Two of these plates, laid face to face and held together by an M3 screw near the tip, make one finger of a parallel claw, and the same plate must serve the left and the right finger. Taking the upper pivot as datum, the finger turns on 3 mm shanks there and at a second pivot 10 mm outward and 20 mm back, its gripping face should meet the opposite one when the two upper pivots are 13 mm apart, and the tip should reach at least 30 mm ahead. The pair has 4.5 mm of room along the pivots, a stalled servo presses each tip with up to 28 N on blocks up to 45 mm wide, blocks of wood and plastic must not slip, and 24,000 plates are needed a year.

With 4.5 mm for two layers, 2 mm sheet fits. I blank the plate from 6061-T6. It is flat, so turned over it serves the other side.

The gripping face stands 6.5 mm inside the upper pivot, half of the 13 mm. The rounded end at that pivot has a 4.8 mm radius, so 3.4 mm stay open between the two fingers there and only the jaws touch.

The jaw is the last 9 mm of a 33 mm finger, with six serrations 0.4 mm deep. Behind it the finger narrows to 5.2 mm. Near the pivot, 28 N at the tip with a lever of 28 mm gives 780 N mm. On two layers that is 780 / 18 = 43 MPa.

Both pivot holes are reamed to 3.05 mm in one jig, since their distance keeps the jaws parallel. The outer tip is rounded to 6 mm.

The model, in build123d:

```python
"""Finger plate."""

import math
from build123d import *

SHEET = 2
CLEAR = 3.2
MODULE = 1.5
GEAR_TEETH = 20
GEAR_X, GEAR_Y = MODULE * GEAR_TEETH / 2, 24
GUIDE_X, GUIDE_Y = 5, 44
KNUCKLE, FINGER_HEEL = 4.8, 4.3
FINGER_INSIDE, FINGER_OUTSIDE, FINGER_LENGTH, FINGER_TIP = -2, 3.2, 33, 6
JAW_X, JAW_FROM, JAW_RAMP = -6.5, 24, 3.5  # shut, the jaws leave 3.4 between the knuckles; the pivots' play takes 1.3 of it
SERRATIONS, SERRATION_DEPTH = 6, 0.4
TIP_HOLE = (-1.7, 27.5)
PIVOT_HOLE = 3.05  # reamed, to run on a screw's plain 3 h9 shank
HEEL = (GEAR_X - GUIDE_X, GEAR_Y - GUIDE_Y)  # the finger's crank pin, from its guide pin


def near(shapes, *points):
    """The one of shapes that lies nearest to each point."""
    return [shapes.sort_by_distance(point)[0] for point in points]


def tangents(a, radius_a, b, radius_b):
    """The corners of the band that joins two circles."""
    a, b = Vector(a), Vector(b)
    turn = math.degrees(math.acos((radius_a - radius_b) / (b - a).length))
    left, right = ((b - a).normalized().rotate(Axis.Z, way * turn) for way in (1, -1))
    return [a + right * radius_a, b + right * radius_b, b + left * radius_b, a + left * radius_a]


inner, heel_in, heel_out, outer = tangents((0, 0), KNUCKLE, HEEL, FINGER_HEEL)
bend = outer + (outer - heel_out) * ((FINGER_OUTSIDE - outer.X) / (outer.X - heel_out.X))
step = (FINGER_LENGTH - JAW_FROM) / (2 * SERRATIONS)
jaw = [(JAW_X + SERRATION_DEPTH * (1 - k % 2), FINGER_LENGTH - k * step) for k in range(2 * SERRATIONS + 1)]
with BuildPart() as finger:
    with BuildSketch() as outline:
        Polygon(inner, heel_in, heel_out, bend, (FINGER_OUTSIDE, FINGER_LENGTH), *jaw, (FINGER_INSIDE, JAW_FROM - JAW_RAMP), (FINGER_INSIDE, 0), align=None)
        fillet(near(outline.vertices(), bend, (FINGER_OUTSIDE, FINGER_LENGTH)), FINGER_TIP)
        Circle(KNUCKLE)
        with Locations(HEEL):
            Circle(FINGER_HEEL)
        fillet(near(outline.vertices(), (FINGER_INSIDE, KNUCKLE), (FINGER_INSIDE, JAW_FROM - JAW_RAMP)), SHEET)
    extrude(amount=SHEET)
    with Locations((0, 0), HEEL):
        Hole(PIVOT_HOLE / 2)
    with Locations(TIP_HOLE):
        Hole(CLEAR / 2)

result = finger.part
```
